Before each shot a tire stud waits in the gun's bore, flange down. Three levers at 120 degrees must hold it upright on the axis and give way when the rod drives it on. Design the lever; we need 3,000 a year.

Measure from the nose face, x rearwards. The bore is 9.7 mm, the flange 9 mm, and it should wait at about x = 26. The lever turns on a 3 mm cross pin at x = 54.5, 20.8 mm from the axis, in a slot 4 mm wide. The slot's floor is an arc of 31.5 mm radius, centred at x = 34, radius 32.5. A rubber ring of 24 mm bore and 2.5 mm cord, stretched to about 27, presses inwards at x = 46.

Above the lever lies a jaw, ending at x = 39.8. Its underside is at radius 13.1 as far forward as x = 25, then slopes inwards at 25 degrees. Between x = 33 and 52 a nut of 42 mm bore covers the slot; the bore's rear edge is bevelled 1.5 mm at 45 degrees. After the flange a 7.85 mm rod follows. Studs arrive through a 9.6 mm feed channel, which comes forward between two of the levers at 25 degrees to the bore and meets its axis at x = 38. Oil and rubber dust get in.

Small, flat and needed in threes, the finger is laser cut from O1 sheet, drilled, hardened, tumbled and blackened. At 3.42 mm thick it has 0.29 mm of play on each side in the slot, so dust, scatter in the sheet's thickness and a little warp from hardening don't bind it.

The ledge at the front reaches in to 3.5 mm from the axis. It catches the outer 1 mm of the flange, and three such ledges carry it level. When the rod pushes, the flange lifts the ledge by that 1 mm. At about 29 mm from the pin this is 2 degrees, well short of the jaw.

Behind the ledge the inner edge follows the bore's wall and then draws back to clear the feed channel. The foot rests on the arc's run-out near x = 52 and fixes the closed position. The back carries a saddle at radius 13.9, 1.9 mm outside the relaxed ring's 12, so the ring always presses the finger shut. The eye has a 3.2 mm hole, loose on the 3 mm pin.

CAD program (FreeCAD, mm):

```python
"""Centering finger."""

from math import cos, radians, sin, tan
import FreeCAD as App
import Part
from FreeCAD import Vector

SADDLE_R = 13.9
JAW_SAW_D = 63
JAW_SAW = (34, 32.5)
FINGER_PIVOT = (54.5, 20.8)
PIVOT_HOLE = 3.2
FINGER_T, FINGER_EYE, FINGER_FOOT = 3.42, 2.9, 35  # the foot lies on the slot's run-out, so many degrees up
FINGER_LEDGE = [(23, 3.5, 0.8), (25.4, 3.5, 0.8), (26.3, 5, 0.3)]  # the next stud stands upright on the three ledges
FINGER_FACE = [(38, 5, 5), (44, 6.7, 5)]  # lines the slot, then clears the feed channel
FINGER_BACK = [(48.5, SADDLE_R, 1), (43.5, SADDLE_R, 1), (40, 10.5, 3), (23, 6.5, 0.8)]


def outline(*corners):
    """A face through corners (x, y); a third number rounds that corner."""
    points = [Vector(c[0], c[1], 0) for c in corners]
    bends = []
    for i, corner in enumerate(corners):
        point = points[i]
        if len(corner) == 2:
            bends.append([point])
            continue
        radius = corner[2]
        back = (points[i - 1] - point).normalize()
        ahead = (points[(i + 1) % len(points)] - point).normalize()
        half = back.getAngle(ahead) / 2
        start = point + back * (radius / tan(half))
        middle = point + (back + ahead).normalize() * (radius / sin(half) - radius)
        end = point + ahead * (radius / tan(half))
        bends.append([start, middle, end])
    edges = []
    for i, bend in enumerate(bends):
        edges.append(Part.LineSegment(bends[i - 1][-1], bend[0]).toShape())
        if len(bend) == 3:
            edges.append(Part.Arc(*bend).toShape())
    return Part.Face(Part.Wire(edges))


def centering_outline():
    x, y = FINGER_PIVOT
    foot = JAW_SAW[0] + JAW_SAW_D / 2 * sin(radians(FINGER_FOOT)), JAW_SAW[1] - JAW_SAW_D / 2 * cos(radians(FINGER_FOOT))
    heel = [(x + FINGER_EYE, y - 1.5, 3), (x + FINGER_EYE, y + FINGER_EYE, 2.7), (x - 1.5, y + FINGER_EYE, 2)]
    return outline(*FINGER_LEDGE, *FINGER_FACE, foot, *heel, *FINGER_BACK)


finger = centering_outline().extrude(Vector(0, 0, FINGER_T))
hole = Part.makeCylinder(PIVOT_HOLE / 2, FINGER_T + 2, Vector(*FINGER_PIVOT, -1))

result = finger.cut(hole).translated(Vector(0, 0, -FINGER_T / 2))
Part.show(result)
```
